- Housing of a robot wrist joint. Datum: the joint axis z, toward the cap, crosses the side port's axis x at z = 0.
- Port: takes an 80 mm spigot that seats 67.15 mm from z and enters 9 mm, held by eight radial M3 screws 4.5 mm from the seat. A rubber band round the 88 mm sleeve covers the screws and the joint.
- Gear: 80 mm, seats at z = −24.5; eight M3 screws on a 74 mm circle. It is greased.
- Slide ring: 85 mm, pressed in the open end at z = −58.
- Bearing: 26 × 5 mm, from z = −19.9, held by a 0.6 mm retaining ring, with a seal below.
- Stator: 60 × 12 mm, top at z = −1.
- At z = −1, angles from x: M3 posts at 48, 180 and 312° and legs at 75, 203 and 290°, radius 37 mm, the first two legs on 5 mm dowel sleeves; a 6 mm brake pin at 135°, radius 35.5 mm, 20 mm deep.
- Cap: 92 mm across, on a plane tilted 19° that rises toward the port and cuts the axis at z = 31.5.
- Torque: 54 N m, 110 N m in a fault.
- Shop-floor dust and splashes; 4,000 a year.

Two crossing tubes with a room wider than its openings suit a casting round a sand core. At 4,000 a year a gravity die in A356 pays; milled from solid, most of the metal would become chips. Only the seats, ends and holes are machined, and the outside is coated.

Walls are 3.5 mm. Across the port, 110 N m gives 110,000 / 20,300 = 5.4 MPa, so casting sets the wall, not strength. A 6 mm blend joins port and body.

One web carries gear, bearing and stator, so they are bored on one axis. Outside the stator's sleeve it is 12.5 mm thick. The gear's screw holes are 9.3 mm deep with the drill's point, so they stay blind and the grease stays in. The least metal is at 203°, where a leg's hole comes down over one of them: 1.5 mm between the drills' points, so neither may go deeper.

Ribs run from the stator's sleeve to the wall. They carry the posts and legs, and a wider one guides the brake pin. Their tops are faced in one cut, so the parts above stand level.

The port narrows only near its mouth, to a 4 mm sleeve that takes the countersunk heads.

The model, in build123d:

```python
"""Long wrist housing."""

import math
from collections import namedtuple
from types import SimpleNamespace as Sizes
from build123d import *

SHOULDER_OFFSET, ELBOW_OFFSET, WRIST_OFFSET = 176, 137, 174.15
WRIST_1 = WRIST_OFFSET - SHOULDER_OFFSET + ELBOW_OFFSET
WRIST_2 = 119.85
SLIP = 0.02
LEAD_IN = 0.4
DOWEL_GRIP = 0.03  # on the diameter: holes that hold a dowel are reamed so much under size
FIXED_SEAT = -0.009
GROOVE_PLAY = 0.1  # a retaining ring's groove is so much wider than the ring, as in DIN 472, on the side that takes no load
PITCH = {2: 0.4, 3: 0.5, 4: 0.7, 5: 0.8, 6: 1, 8: 1.25}
CLEAR = {2: 2.4, 3: 3.4, 4: 4.5, 5: 5.5, 6: 6.6, 8: 9}
SUNK_HEAD = 6.72  # ISO 10642 M3
WAVE_T = 1.2
HUB_POCKET = 7
LOCATOR_D = 5
LOCATOR_L = 5
NOTCH_DEPTH = 6.5
PIN_D = 6
PIN_HEAD_D = 11
PIN_BORE_DEPTH = 20
SEAL_W = 4
PIER_R = 4
PIER_STOCK = 1.5
GEAR_PILOT = 8
TUBE_STOP = 0.8
BAND_T = 1.5
BAND_SINK = 0.5
SLIDE_T = 0.8
CLAMP_GAP = 14
LIP_HALF, LIP_DEPTH, FLANK = 2.25, 3.5, math.tan(math.radians(30))
HOLLOW_FACE, TOOTH_FACE = 0.75, 0.95
TEETH = 16
TOOTH_H = 2.2
TOOTH_TIP = 1.5
KEY_TOOTH_TIP = 3.5
HOLLOW_DEPTH = 2.3
SLEEVE_GAP, SLEEVE_L, SLEEVE_SCREW_Z, SPIGOT_R = 10, 9, 4.5, 40
SLEEVE_SCREWS = range(0, 360, 45)  # all countersunk


def joint_size(**given):
    """One size of joint: z along its axis toward the cap, x out of the side port."""
    j = Sizes(**given)
    j.inner, j.band_r, j.lip_r = j.r - j.wall, j.r - BAND_SINK - BAND_T, j.r - 13
    j.port_r, j.port_bore = j.r - 0.5, j.r - 21 if j.clamped else SPIGOT_R - 2
    j.output = -j.skirt - (SLIDE_T + CLAMP_GAP / 2 if j.clamped else SLEEVE_GAP)
    j.face = j.output + (TOOTH_FACE if j.clamped else 0)
    j.shoulder = j.spline + j.gear_l
    j.rear, j.front = j.shoulder + SEAL_W + j.retainer_t, j.spline - j.bearing_w
    j.boss, j.front_seal = j.rear + j.bearing_w + j.boss_lip, j.front - WAVE_T - j.front_seal_w
    j.nose = j.front_seal - TUBE_STOP - j.tube_bond
    j.pin_r, j.plate_r = j.stator_r + PIN_HEAD_D / 2, j.inner - 1
    j.star_r, j.star_bore, j.ring_r = j.pin_r - PIN_D / 2 - 0.3, j.shaft_r + 4, j.shaft_r + 9.5
    j.hub_bore, j.hub_seat, j.hub_stop = j.shaft_r - 0.5, j.star_bore - 0.08, j.deck - j.stack + HUB_POCKET
    j.post_top, j.boss_r = j.deck + j.post, j.plate_r - NOTCH_DEPTH - 4.5
    j.gear_grip = j.gear_l - j.spline_t - 1
    return j


WRIST = joint_size(name="Wrist", r=46, wall=3.5, skirt=58, port=WRIST_2 - 58 - SLEEVE_GAP, blend=6, top=56, rim=31.5, slant=19, crown=15, post_r=37, posts=(48, 180, 312), post=48,
                   gear=17, spline=-57, gear_l=32.5, gear_r=40, pitch_r=21.6, spline_r=31, spline_t=7, roller=2, bolt=3, bolts=8, gear_bolt_r=37, gear_bolt_l=30, flange_bolt_r=27, flange_bolt_l=20, flange_grip=7,
                   web=4, floor=-12, deck=-1, stator_r=30, bore_r=18.5, magnet_r=14, stack=12, brake_at=135, leads_at=225, readers_at=270,
                   leg_r=37, legs=(75, 203, 290), bosses=(0, 92, 163, 299), guard=35, grommet_r=6.5, bundle_r=2,
                   kit="Wrist", clamped=False, shaft_r=8.5, shaft_bore=7, bearing="6803", bearing_r=13, bearing_w=5, land_r=10, boss_wall=3.5, boss_lip=1,
                   retainer_t=0.6, retainer_w=1.5, retainer_groove=0.35, front_seal_r=11.5, front_seal_w=3, nose_r=9.5, tube_bond=3.5, lining_r=16,
                   tube_r=6.35, tube_bore=5.5, tube_bearing="R1212", tube_bearing_r=9.525, star_root=18, groove_r=11.95, clip_t=1.2, set_at=20, port_bus_r=2)
LONG_PORT = WRIST_1 + WRIST.output  # wrist 2 has the longer neck


def polar(r, angle):
    return r * math.cos(math.radians(angle)), r * math.sin(math.radians(angle))


def turned(points, angle):
    c, s = polar(1, angle)
    return [(p[0] * c - p[1] * s, p[0] * s + p[1] * c, *p[2:]) for p in points]


def corners(points):
    """Corners (x, y) or (x, y, radius) of a closed outline, each as (start, middle, end, centre); a negative radius is a chamfer."""
    out = []
    for before, here, after in zip(points[-1:] + points[:-1], points, points[1:] + points[:1]):
        p, r = Vector(here[:2]), here[2] if len(here) > 2 else 0
        a, b = (Vector(before[:2]) - p).normalized(), (Vector(after[:2]) - p).normalized()
        if r > 0:
            half, way = math.acos(a.dot(b)) / 2, (a + b).normalized()
            centre = p + way * (r / math.sin(half))
            out.append((p + a * (r / math.tan(half)), centre - way * r, p + b * (r / math.tan(half)), centre))
        else:
            out.append((p - a * r, None, p - b * r, None))
    return out


def outline(points, plane=Plane.XY):
    ends, edges = corners(points), []
    for (start, middle, end, _), following in zip(ends, ends[1:] + ends[:1]):
        if (end - start).length > 1e-6:
            edges.append(Edge.make_line(start, end) if middle is None else Edge.make_three_point_arc(start, middle, end))
        if (following[0] - end).length > 1e-6:
            edges.append(Edge.make_line(end, following[0]))
    face = Face(Wire(edges))
    return plane * (face if face.normal_at().Z > 0 else -face)


def section(points):
    """Half a section (r, z), to revolve about z."""
    return outline(points, Plane.XZ)


def port_section(points):
    """Half a section (r, x), to revolve about x."""
    return outline(points, Plane((0, 0, 0), x_dir=(0, 0, -1), z_dir=(0, -1, 0)))


def ring(r0, r1, z0, z1):
    return [(r0, z0), (r1, z0), (r1, z1), (r0, z1)]


Bore = namedtuple("Bore", "at along d depth tap pitch thread seat seat_depth sink ream", defaults=[0] * 7)
UP, DOWN = (0, 0, 1), (0, 0, -1)


def tapped(at, along, size, thread, pitch=None):
    pitch = pitch or PITCH[size]
    return Bore(at, along, round(size - pitch, 2), thread + 3 * pitch, size, pitch, thread)


def drilled(bores):
    """The room that these holes take: drill with its point, thread, counterbore and countersink."""
    solids = []
    for b in bores:
        r = b.d / 2
        wide, deep = (b.tap / 2, b.thread) if b.tap else (b.seat / 2, b.seat_depth)
        shelf, top = ([(r, deep), (wide, deep)], wide) if wide else ([], r)
        mouth = shelf + ([(top, b.sink / 2 - top), (b.sink / 2 + 0.5, -0.5)] if b.sink else [(top, -0.5)])
        solids.append(Plane(b.at, z_dir=b.along) * Solid.revolve(section([(0, -0.5), (0, b.depth + (0 if b.ream else 0.3 * b.d)), (r, b.depth), *mouth]), 360, Axis.Z))
    return solids


def bolt_angles(j):
    return [(k + 0.5) * 360 / j.bolts for k in range(j.bolts)]


def radial(r, z, angle, plane=Plane.XY):
    """The mouth and way of a hole that points at the plane's axis."""
    mouth = plane.from_local_coords((*polar(r, angle), z))
    return tuple(mouth), tuple((plane.from_local_coords((0, 0, z)) - mouth).normalized())


def sleeve_holes(z, plane=Plane.XY):
    return [Bore(*radial(WRIST.band_r, z, a, plane), CLEAR[3], 5, sink=SUNK_HEAD + 0.3) for a in SLEEVE_SCREWS]


def lip(j, middle, way):
    """From the flange's rim over its sloping back and neck to the body, which lies on the side `way`."""
    neck = j.lip_r - LIP_DEPTH
    return [(j.lip_r, middle + way * LIP_HALF), (neck, middle + way * (LIP_HALF + LIP_DEPTH * FLANK)), (neck, middle + way * CLAMP_GAP / 2)]


def hollowed_end(j, middle):
    """Neck, lip and rim of the flange that takes the teeth, looking up."""
    return [*lip(j, middle, -1)[::-1], (j.lip_r, middle + HOLLOW_FACE)]


def tooth_tips():
    """Angle and tip width of each tooth; the wide one clocks the connection."""
    return [(k * 360 / TEETH, TOOTH_TIP if k else KEY_TOOTH_TIP) for k in range(TEETH)]


def tooth_prisms(j, place, deeper=0.0):
    """V prisms in the place of the teeth; `deeper` gives the hollows their root clearance."""
    tip_z, prisms = TOOTH_FACE - TOOTH_H - deeper, []
    for angle, tip in tooth_tips():
        half, rise = tip / 2 - deeper / FLANK, TOOTH_H + deeper + 0.3
        vee = [(-half, tip_z), (half, tip_z), (half + rise / FLANK, tip_z + rise), (-half - rise / FLANK, tip_z + rise)]
        prisms.append(place * Rot(0, 0, angle) * Solid.extrude(outline(vee, Plane.YZ.offset(j.port_bore - 2)), (j.lip_r - j.port_bore + 3, 0, 0)))
    return prisms


def hollows(j, place):
    return tooth_prisms(j, place, HOLLOW_DEPTH - HOLLOW_FACE + TOOTH_FACE - TOOTH_H)


def rim_plane(j, lift=0.0):
    return Plane(Pos(0, 0, j.rim) * Rot(0, -j.slant, 0)).offset(lift)


def port_end(j, port):
    """The machined end of the side port (r, x), from the body's shoulder to its bore."""
    if j.clamped:
        return [*hollowed_end(j, port + CLAMP_GAP / 2), (j.port_bore - 1, port + CLAMP_GAP / 2 + HOLLOW_FACE)]
    return [(j.band_r, port), (j.band_r, port + SLEEVE_L), (SPIGOT_R, port + SLEEVE_L, -LEAD_IN), (SPIGOT_R, port), (j.port_bore - 1, port)]


def housing_skin(j, port, stock=0.0):
    """The blended T, cut off at the skirt, the port's shoulder and the slanted rim."""
    with BuildPart() as skin:
        Cylinder(j.r, 4 * j.r, rotation=(0, 0, 180))
        revolve(port_section(ring(0, j.port_r, 0, 2 * j.r)), Axis.X)
        fillet([e for e in skin.edges() if e.geom_type not in (GeomType.CIRCLE, GeomType.LINE)], j.blend)
        split(bisect_by=rim_plane(j, stock), keep=Keep.BOTTOM)
        split(bisect_by=Plane.XY.offset(-j.skirt - stock))
        split(bisect_by=Plane.YZ.offset(port + stock), keep=Keep.BOTTOM)
    return skin.part


def housing_room(j, port):
    """The cored room round the motor and in the port, with bearing boss, stator sleeve, piers and ribs left standing."""
    sleeve, ledge, boss, web = j.stator_r + 4, j.stator_r - 1.2, j.bearing_r + j.boss_wall, j.shoulder + j.web
    with BuildPart() as side:
        back = [(j.inner - 0.5, port - 6, 2), (j.port_bore, port - 6, 2)]
        revolve(port_section([(0, j.r / 2), (j.inner - 0.5, j.r / 2), *back, (j.port_bore, port + 20), (0, port + 20)]), Axis.X)
        revolve(section([(0, -j.skirt), (j.r - 0.3, -j.skirt), (j.r - 0.3, j.floor), (j.inner - 4, j.floor), (j.inner - 4, j.top), (0, j.top)]), Axis.Z, mode=Mode.SUBTRACT)
        extrude(outline(ring(0, j.r + 0.5, -0.5 * j.r, 0.5 * j.r), Plane.XY.offset(j.floor)), -j.skirt, mode=Mode.SUBTRACT)
    with BuildPart() as room:
        revolve(section([(0, j.boss), (boss, j.boss, 1), (boss, web, 3), (ledge, web, 3), (ledge, j.deck - 0.5), (sleeve, j.deck - 0.5, 1), (sleeve, j.floor, 3), (j.inner, j.floor, 3), (j.inner, j.top + 20), (0, j.top + 20)]), Axis.Z)
        add(side.part)
        with BuildSketch(Plane.XY.offset(j.deck + PIER_STOCK)):
            add(pier_faces(j))
        extrude(amount=j.floor - j.deck - PIER_STOCK - 1, mode=Mode.SUBTRACT)
    return room.part


def pier_faces(j):
    """Ribs from the stator sleeve to the wall: they carry the cap's posts and the mounting plate's legs, and guide the brake pin."""
    rib = lambda half: [(j.stator_r + 0.8, -half), (j.inner + 1, -half, 1), (j.inner + 1, half, 1), (j.stator_r + 0.8, half)]
    return [outline(turned(rib(PIER_R), a)) for a in sorted({*j.posts, *j.legs})] + [outline(turned(rib(PIN_D / 2 + 3.5), j.brake_at))]


def gear_seat(j):
    """Bored from the output side: skirt, gear pilot, shoulder, seal seat (which the bearing slips through), retaining ring groove, bearing seat and its lip."""
    z, seal, seat, groove, top = j.shoulder, j.bearing_r + SLIP, j.bearing_r + FIXED_SEAT, j.bearing_r + j.retainer_groove, j.rear + j.bearing_w
    return [(j.inner + LEAD_IN, -j.skirt), (j.inner, LEAD_IN - j.skirt), (j.inner, z - GEAR_PILOT - 2.5), (j.gear_r, z - GEAR_PILOT), (j.gear_r, z), (seal, z, -LEAD_IN), (seal, z + SEAL_W),
            (groove, z + SEAL_W), (groove, j.rear + GROOVE_PLAY), (seal, j.rear + GROOVE_PLAY), (seat, j.rear + LEAD_IN), (seat, top), (j.bearing_r - 1.3, top), (j.bearing_r - 1.3, j.boss + 1)]


def stator_seat(j):
    """Bored from the cap side: the piers' tops, which set the encoder gaps and the gasket's squeeze, and the stator's seat."""
    return [(j.inner - 1.2, j.deck + PIER_STOCK + 0.5), (j.inner - 1.2, j.deck), (j.stator_r, j.deck), (j.stator_r, j.deck - j.stack)]


def locator_holes(j, z, along, fit):
    """Two legs of the mounting plate stand on dowel sleeves."""
    return [Bore((*polar(j.leg_r, a), z), along, LOCATOR_D + fit, LOCATOR_L / 2 + 0.6, ream=1) for a in j.legs[:2]]


def housing_holes(j, port):
    return Sizes(gear=[tapped((*polar(j.gear_bolt_r, a), j.shoulder), UP, j.bolt, j.gear_bolt_l - j.gear_grip + 1.5) for a in bolt_angles(j)],
                 deck=[*(tapped((*polar(j.post_r, a), j.deck), DOWN, 3, 7.5) for a in j.posts), *(tapped((*polar(j.leg_r, a), j.deck), DOWN, 3, 10.5) for a in j.legs),
                       *locator_holes(j, j.deck, DOWN, -DOWEL_GRIP), Bore((*polar(j.pin_r, j.brake_at), j.deck), DOWN, PIN_D, PIN_BORE_DEPTH, ream=1)],
                 sleeve=[] if j.clamped else sleeve_holes(port + SLEEVE_SCREW_Z, Plane.YZ))


j = WRIST
port = LONG_PORT

port = port or j.port
end = port_end(j, port)
with BuildPart() as housing:
    add(housing_skin(j, port))
    revolve(port_section([(end[-1][0], port - 1), (end[0][0], port - 1), *end[1:]]), Axis.X)
    add(housing_room(j, port), mode=Mode.SUBTRACT)
    revolve(section([(0, -j.skirt), *gear_seat(j), (0, j.boss + 1)]), Axis.Z, mode=Mode.SUBTRACT)
    revolve(section([(0, j.deck + PIER_STOCK + 0.5), *stator_seat(j), (0, j.deck - j.stack)]), Axis.Z, mode=Mode.SUBTRACT)
    add(drilled(sum(vars(housing_holes(j, port)).values(), [])), mode=Mode.SUBTRACT)
    if j.clamped:
        add(hollows(j, Rot(0, 90, 0) * Pos(0, 0, port + CLAMP_GAP / 2)), mode=Mode.SUBTRACT)

result = housing.part
```
